- A reduction wheel high in a servo's gearbox, 3.5:1. Datum: top face of the output wheel, which it overlaps; heights go up.
- Driving pinion: 10 teeth, module 0.4, shift +0.4, axis 9 mm away, teeth from 0 to 3.2 mm.
- It turns as one with a pinion below it on the same axis, whose teeth end at 0.5 mm and whose 4.03 mm seat goes on up.
- Above: a fixed thrust face at 3.1 mm; the gear needs 0.2 mm of end float.
- Beside: the output shaft, 6.8 mm across, axis 11 mm away.
- Torque at stall 0.73 N·m; about 237 rpm free; greased.
- Seats of the two axes are each true to a 0.1 mm zone.
- Make 30,000 a year.

Ratio and centre distance settle the teeth: 35 at module 0.4, with a shift of −0.4 to balance the pinion's. The tips are 14.48 mm across and clear the output shaft by 0.36 mm.

The space from 0.5 mm to the thrust face, less the float, gives a 2.4 mm face. The tooth force is 0.73 / 0.007 = 104 N, or 104 / (2.4 × 0.4) = 108 N/mm² before tooth form. That asks for steel, so the wheel is turned from 16MnCr5, hobbed and case-hardened.

It stays a plain disc, which is the cheapest blank to turn. The 4 mm bore grips the pinion's seat with 0.03 mm of interference, and a 0.1 mm countersink leads the seat in. The teeth are thinned by 0.08 mm for backlash. With both seats at the near edges of their zones the axes stand 0.1 mm too close, which takes 2 × 0.1 × tan 20° = 0.073 mm; the gears' 0.03 mm of play on each pin gives back about 0.02 mm, so with a thinning of 0.04 mm the mesh could still bind by 0.01 mm. With 0.08 mm it keeps about 0.03 mm free, for 0.3° more play at this wheel and less at the output.

The part in CadQuery (millimetres):

```python
"""Third wheel, drawn upside down: z = 0 is its upper face, 2.9 mm above the datum, and the countersunk face lies below, toward its pinion."""

import math
import cadquery as cq


class Gear:
    def __init__(self, module, teeth, shift, face, addendum, backlash):
        self.module = module
        self.teeth = teeth
        self.shift = shift
        self.face = face
        self.addendum = addendum
        self.backlash = backlash


PRESSURE_ANGLE = 20
SLOW_BACKLASH = 0.08  # covers axes that stand 0.1 too close
THIRD_WHEEL = Gear(0.4, 35, -0.4, 2.4, 1, SLOW_BACKLASH)
GEAR_BREAK = 0.1
THIRD_SEAT = 4


def tip_d(gear):
    return gear.module * (gear.teeth + 2 * gear.addendum + 2 * gear.shift)


def root_d(gear):
    return gear.module * (gear.teeth - 2.5 + 2 * gear.shift)


def toothed(gear):
    """Outline of an involute gear with a tooth on +x."""
    pressure = math.radians(PRESSURE_ANGLE)
    pitch_r, root_r, tip_r = gear.module * gear.teeth / 2, root_d(gear) / 2, tip_d(gear) / 2
    base_r = pitch_r * math.cos(pressure)
    thick = gear.module * (math.pi / 2 + 2 * gear.shift * math.tan(pressure)) - gear.backlash

    def half_angle(r):
        roll = math.acos(min(base_r / r, 1))
        return thick / (2 * pitch_r) + math.tan(pressure) - pressure - math.tan(roll) + roll

    def at(r, angle):
        return r * math.cos(angle), r * math.sin(angle)

    radii = [root_r + (tip_r - root_r) * k / 5 for k in range(6)]
    step = 2 * math.pi / gear.teeth
    outline = cq.Workplane("XY").moveTo(*at(root_r, -half_angle(root_r)))
    for k in range(gear.teeth):
        rising = [at(r, k * step - half_angle(r)) for r in radii]
        falling = [at(r, k * step + half_angle(r)) for r in reversed(radii)]
        outline = (
            outline.spline(rising[1:], includeCurrent=True)
            .threePointArc(at(tip_r, k * step), falling[0])
            .spline(falling[1:], includeCurrent=True)
            .threePointArc(at(root_r, (k + 0.5) * step), at(root_r, (k + 1) * step - half_angle(root_r)))
        )
    return outline.close()


gear = THIRD_WHEEL
bore = THIRD_SEAT

result = (
    toothed(gear)
    .extrude(gear.face)
    .faces(">Z")
    .workplane(origin=(0, 0, gear.face))
    .cskHole(bore, bore + 2 * GEAR_BREAK, 90)
)
```
